- Two cross members at the front of a vehicle frame must share the pull when the vehicle is dragged out by a strap. This part joins them, once near each end.
- Datum: centre of the front member, a round tube of 48 mm.
- The second member is a 40 mm square tube, upright, with its centre 90 mm behind and 15 mm above the datum.
- Load: 5.7 kN forward on the round tube, so about 2.9 kN for each joining part.
- The strap needs the front and underside of the round tube free.
- Both tubes are already in place when this part is added from above.
- Mud, water, stones.
- 100 a year.

Added from above, the part has to sit on both tubes without closing round either. I make it a flat plate that hooks over the upper rear of the round tube and fits the front and top of the square one. A 48.2 mm cut-out leaves 0.1 mm round the tube, so the plate locates itself for welding. The lower edge stops at the round tube's centre height, which leaves its underside and most of its front free for the strap.

Between the tubes the plate is at least 39 mm high and 8 mm thick. A pull of 2.9 kN makes about 9 MPa of tension there, and 28 MPa of bending because it acts 20 mm below the plate's middle, so the thickness is far more than the pull needs.

Laser cutting in S355 gives the whole outline in one step, with no bends or holes. Tumbling takes off the sharp edges, because hands and straps come near.

The model, in build123d:

```python
"""Nose gusset. x runs to the rear, y up and z across the vehicle; the datum, the round tube's centre, lies at x = -975, y = 537."""

from build123d import *

NOSE_TUBE = (-975, 537)
NOSE_TUBE_D = 48
NOSE_BAR = (-885, 552)
NOSE_GUSSET_T = 8
BAR = 40


def outline(*points):
    """A polygon through the points, whichever way round they run."""
    area = sum(p[0] * q[1] - q[0] * p[1] for p, q in zip(points, points[1:] + points[:1]))
    return Polygon(*(points if area > 0 else points[::-1]), align=None)


(y0, z0), (y1, z1) = NOSE_TUBE, NOSE_BAR
with BuildPart() as gusset:
    with BuildSketch():
        outline((y0 - 10, z0), (y1 - BAR / 2, z0), (y1 - BAR / 2, z1 + BAR / 2), (y1 + BAR / 2, z1 + BAR / 2), (y1 + BAR / 2, z1 + BAR + 8), (y0 - 10, z0 + 30))
        with Locations(NOSE_TUBE):
            Circle(NOSE_TUBE_D / 2 + 0.1, mode=Mode.SUBTRACT)
    extrude(amount=NOSE_GUSSET_T / 2, both=True)

result = gusset.part
```
